In a capacitance vacuum gauge this part closes the gas side of the sensor and clamps one face of its diaphragm, an alloy 625 disc 44 mm across and 0.61 mm thick that must be free over 38 mm. Taking the diaphragm's face as datum, a 22 x 0.46 mm baffle with eight 2.5 mm holes on a 16 mm circle lies with its back 1 mm below it, and the inlet tube, 11.2 mm outside, ends 2.5 mm below it and has a 12 mm shoulder at 6 mm; a fixed collar limits the room to 9 mm. Gas at up to 3 bar absolute, including dry chlorine, puts at most 456 N on the joint round the 44 mm rim, which must leak less than 1e-9 mbar l/s of helium between 0 and 50 °C. Yearly need: 10,000.

The edge of this cover helps to define the diaphragm's free diameter, and the bow grows with the fourth power of that diameter: 0.1 mm on 38 mm changes it by about 1%. Rim, chamber and seats are therefore turned in one chucking, and the rim is lapped flat. Alloy 625 expands with the diaphragm, welds to it and resists dry chlorine.

Outside the baffle the floor is 5.5 mm thick. Against 0.61 mm that is (5.5/0.61)³, about 730 times the bending stiffness, so pressure bows the diaphragm and not its clamp.

A groove 1.1 mm wide and 0.5 mm deep in the rim leaves a 0.8 mm lip. The weld melts this lip with little heat going into the clamped face. It carries 456 N / 138 mm = 3.3 N/mm.

The baffle rests on a ledge round a 19 mm well, which leaves 1.5 mm under it for gas to spread from the tube to all eight holes.

The model, in FreeCAD:

```python
"""Process cover. z counts from its back, on the tube's shoulder; the diaphragm's face is at z = 6."""

import FreeCAD as App
import Part
from FreeCAD import Vector

CAPSULE_D = 44
FREE_D = 38
COVER_T = 6
CHAMBER_H = 0.5
WELL_D = 19
WELL_H = 2.5
BAFFLE_SEAT = 22.2
BAFFLE_SEAT_H = 1
RELIEF_W, RELIEF_DEPTH, WELD_LIP = 1.1, 0.5, 0.8
COVER_STEP = 11.2
STEP_PLAY = 0.05


def flat_ring(outside, inside, thickness, z):
    ring = Part.makeCylinder(outside / 2, thickness, Vector(0, 0, z))
    return ring.cut(Part.makeCylinder(inside / 2, thickness + 2, Vector(0, 0, z - 1)))


def recess(diameter, depth):
    return Part.makeCylinder(diameter / 2, depth + 1, Vector(0, 0, COVER_T - depth))


cover = Part.makeCylinder(CAPSULE_D / 2, COVER_T)
cover = cover.cut(recess(FREE_D, CHAMBER_H))
cover = cover.cut(recess(BAFFLE_SEAT, BAFFLE_SEAT_H))
cover = cover.cut(recess(WELL_D, WELL_H))
cover = cover.cut(recess(COVER_STEP + STEP_PLAY, COVER_T + 1))

# leaves a thin lip to weld to the diaphragm's edge
relief = flat_ring(CAPSULE_D + 2, CAPSULE_D - 2 * RELIEF_DEPTH, RELIEF_W, COVER_T - WELD_LIP - RELIEF_W)
cover = cover.cut(relief)

result = cover.removeSplitter()
Part.show(result)
```
